The posable neck of a toy robot pivots on this piece, which clips into the top of the body. Heights are from the neck's pivot.

- Body: a deck with its top at -4.25 mm, about 1.2 mm thick, and a slot 10.15 × 2.6 mm centred under the pivot.
- Neck: a 3.55 mm journal between two cheeks that stand 2.6 mm apart. The cheeks join above the pivot, from 6.4 mm radius outward.
- The neck swings from 56° back to 29° forward and stays where it is set. The head asks about 5 mN m; 10 or more is wanted, also after wear.
- Pulled hard, the piece should leave the deck at about 25 N and not break.
- One per toy, 200,000 a year.

Two springs are needed, one to brake the neck and one to clip the deck, and they must not disturb each other. The blade is 2.5 mm thick, to fit between the cheeks, and shaped as a horseshoe of 6.2 mm radius round a separate eye. A 0.5 mm gap parts them up to 45° above the pivot.

The eye is slit below. Its pads stand 0.2 mm closer than the journal, so the jaws press on it and follow as it wears. I estimate 24 to 31 mN m when new, to be tested.

Under lasting strain acetal loses about half its force in a year, which leaves 12 to 15 mN m against the 10 wanted. This sets the eye's outer radius of 3.4 mm, with jaws 1.55 mm thick. At 2.9 mm they would be 1.05 mm thick and 2.4 times less stiff: 10 to 13 mN m when new, but 5 to 7 after a year, just enough for the head and short of the 10. Test aged pieces too.

The horseshoe's legs pass the slot and catch under the deck with 0.45 mm barbs. Their 55° slope lets them slide out under a hard pull. Pads 9 mm wide across the blade stand on the deck, so the head can't rock sideways.

Acetal is springy and runs well on the neck. The mould parts in the middle plane, without slides.

The part in FreeCAD (millimetres):

```python
"""Neck disc. In the side view about the neck's pivot: a horseshoe round a sprung eye. Its legs stand on the deck and clip under it."""

import math
import FreeCAD as App
import Part
from FreeCAD import Vector

HOLE = 3.6
SLIP = 0.05  # a pin is this much smaller than its hole
PRELOAD = 0.06  # the barbs' slopes begin this far above the deck's underside
PIN = HOLE - SLIP
DEEP_DRAFT = 0.5  # on the foot pads, and on the deck under them
AXLE_Z = 46
NECK = (-2.5, 69.2)
BODY_X = 19
SKIN = 1.5
INSIDE = BODY_X - SKIN
DECK = 19.1
BLADE = 2.5
NECK_DISC_R = 6.2
DISC_BEVEL = (1.2, 0.6)  # of the neck disc's rim: width, depth
DISC_RIBS = (0, 45, 90, 135, 180)
EYE = 3.4  # outer radius; its jaws still brake enough when the acetal has lost half its force
PINCH = 0.2
SLIT = 1
JAW_ROOT = 45  # degrees above the pivot, where the slots round the neck disc's eye end
FOOT_PAD = (1.2, 4.5)  # a pad on each leg of the neck disc stands on the deck: height, reach to each side
CLIP = (5, 1.1, 0.45, 55)  # half span, thickness, barb, its slope: the head pulls out before anything breaks

ORIGIN = Vector(0, 0, 0)
X_AXIS = Vector(1, 0, 0)
Z_AXIS = Vector(0, 0, 1)


def polar(r, angle, centre=ORIGIN):
    return centre + Vector(r * math.cos(math.radians(angle)), r * math.sin(math.radians(angle)), 0)


def slope(length, angle):
    return length * math.tan(math.radians(angle))


def arc(a, b, c):
    return Part.Arc(a, b, c).toShape()


def plate(*edges):
    """The closed outline extruded to the blade's thickness, half to each side of the XY plane."""
    face = Part.Face(Part.Wire(list(edges)))
    face.translate(Vector(0, 0, -BLADE / 2))
    return face.extrude(Vector(0, 0, BLADE))


def span(x0, x1, y0, y1):
    return Part.makeBox(x1 - x0, y1 - y0, BLADE, Vector(x0, y0, -BLADE / 2))


def disc_of(r):
    return Part.makeCylinder(r, BLADE, Vector(0, 0, -BLADE / 2))


def sector(r0, r1, a0, a1):
    middle = (a0 + a1) / 2
    return plate(
        arc(polar(r1, a0), polar(r1, middle), polar(r1, a1)),
        Part.makeLine(polar(r1, a1), polar(r0, a1)),
        arc(polar(r0, a1), polar(r0, middle), polar(r0, a0)),
        Part.makeLine(polar(r0, a0), polar(r1, a0)),
    )


def sprung_bore():
    """Bore and slit of an eye whose two lower jaws press the journal up into its top."""
    # The bore stands clear of the journal but for a pad at the top and one at the bottom
    clear = [sector(HOLE / 4, HOLE / 2 + SLIP, first, last) for first, last in ((-60, 60), (120, 240))]
    slit = span(-SLIT / 2, SLIT / 2, -2 * EYE, 0)
    return disc_of((PIN - PINCH) / 2).multiFuse(clear + [slit])


wear, (reach, thick, barb, angle), (pad, pad_reach), (wide, deep) = slope(INSIDE, DEEP_DRAFT), CLIP, FOOT_PAD, DISC_BEVEL
seat, under, inner = AXLE_Z + DECK - wear + 0.01 - NECK[1], AXLE_Z + DECK - SKIN + wear - NECK[1], reach - thick
crest, gap = under + PRELOAD - barb / math.tan(math.radians(angle)), inner - EYE

# Outline: the round head and the outsides of both legs
shoulder = -math.sqrt(NECK_DISC_R**2 - reach**2)
leg = [(reach, shoulder), (reach, under + PRELOAD), (reach + barb, crest), (reach + barb, crest - 0.2), (reach - 0.2, crest - 1.4)]
corners = [Vector(-x, y, 0) for x, y in leg] + [Vector(x, y, 0) for x, y in reversed(leg)]
head = arc(corners[-1], Vector(0, NECK_DISC_R, 0), corners[0])
outline = plate(head, *Part.makePolygon(corners).Edges)

# Slots: round the eye, with round ends, and the room between the legs
middle = EYE + gap / 2
right, left = JAW_ROOT, 180 - JAW_ROOT
ring = plate(
    arc(polar(inner, left), polar(inner, 270), polar(inner, right)),
    arc(polar(inner, right), polar(gap / 2, right + 90, polar(middle, right)), polar(EYE, right)),
    arc(polar(EYE, right), polar(EYE, 270), polar(EYE, left)),
    arc(polar(EYE, left), polar(gap / 2, left - 90, polar(middle, left)), polar(inner, left)),
)
slots = ring.fuse(span(-inner, inner, -2 * reach, -EYE / 2).cut(disc_of(middle)))

# Bevel of the rim, interrupted by the ribs
profile = Part.makePolygon([
    Vector(NECK_DISC_R - wide, 0, BLADE / 2),
    Vector(NECK_DISC_R + 0.1, 0, BLADE / 2 - deep),
    Vector(NECK_DISC_R + 0.1, 0, BLADE),
    Vector(NECK_DISC_R - wide, 0, BLADE),
    Vector(NECK_DISC_R - wide, 0, BLADE / 2),
])
bevel = Part.Face(profile).revolve(ORIGIN, Z_AXIS, 360)
bevel = bevel.cut(Part.makeBox(4 * reach, 2 * reach - wide, BLADE, Vector(-2 * reach, -2 * reach, 0)))
for a in DISC_RIBS:
    rib = Part.makeBox(2 * reach, 0.8, BLADE, Vector(0, -0.4, 0))
    bevel = bevel.cut(rib.rotated(ORIGIN, Z_AXIS, a))

# Foot pads, narrowing by the draft
sections = []
for z in (0, pad_reach):
    inset = slope(z, DEEP_DRAFT)
    x0, x1 = inner + inset, NECK_DISC_R - inset
    y0, y1 = seat + inset, seat + pad - inset
    sections.append(Part.makePolygon([Vector(x0, y0, z), Vector(x1, y0, z), Vector(x1, y1, z), Vector(x0, y1, z), Vector(x0, y0, z)]))
foot = Part.makeLoft(sections, True, True)
feet = [foot, foot.mirror(ORIGIN, X_AXIS)]
feet += [f.mirror(ORIGIN, Z_AXIS) for f in feet]

disc = outline.cut(bevel).cut(bevel.mirror(ORIGIN, Z_AXIS))
disc = disc.multiFuse(feet).removeSplitter()
disc = disc.cut(slots).cut(sprung_bore())

result = disc.removeSplitter()
Part.show(result)
```
